The front end of a ball nut in a press ram needs a cap that keeps the nut's wiper in and gives an end-of-travel buffer a flat face to meet. Taking the nut's front face as datum, its ground 80 mm seat is free to a depth of 4 mm, where the wiper begins, and the face itself reaches from 81 to 93 mm in diameter. A 63 mm screw turns in the middle, the buffer is a polyurethane ring of 80 mm outside and 67 mm inside that pushes with 4.5 kN, and the surrounding 95 mm bore narrows 4 mm ahead of the datum in a cone from 93 to 85 mm, 4 mm long. It works in grease, and 120 a year are needed.

Everything here is round and lightly loaded, so the ring is turned from C45 and blackened.

A flange 91 mm across and 3 mm thick lies on the nut's face outside the buffer and passes the 4.5 kN on to it, at about 3 N/mm². The 66 mm bore clears the screw by 1.5 mm all round. With its broken edge it leaves a flat face from 67 mm outward, so the whole buffer is supported.

The spigot is 4 mm long and ends at the wiper. At 80.1 mm it is pressed into the 80 mm seat and needs no screws, for which there is little room. If it should ever creep, the ring meets the cone after about 2.5 mm, while the spigot is still in its seat.

CAD program (CadQuery, mm):

```python
"""Nut end ring. z = 0 is the face that meets the buffer, and z runs into the nut, whose front face lies at z = 3."""

import cadquery as cq

EDGE = 0.5
NUT_WIPER_D = 80
END_RING_D, END_RING_BORE, END_RING_T = 91, 66, 3  # keeps the front wiper in, and gives the front buffer a whole face
END_RING_SPIGOT, END_RING_PRESS = 4, 0.1  # in a ground H7 seat; the ram's cone keeps it from leaving


def turned(*points):
    """A turned piece, from the (diameter, z) pairs of half its section."""
    return cq.Workplane("XZ").polyline([(d / 2, z) for d, z in points]).close().revolve(360, (0, 0), (0, 1))


spigot, end = NUT_WIPER_D + END_RING_PRESS, END_RING_T + END_RING_SPIGOT
result = turned(
    (END_RING_BORE, EDGE), (END_RING_BORE + 2 * EDGE, 0), (END_RING_D - 2 * EDGE, 0), (END_RING_D, EDGE), (END_RING_D, END_RING_T),
    (spigot, END_RING_T), (spigot, end - EDGE), (spigot - EDGE, end), (END_RING_BORE, end))
```
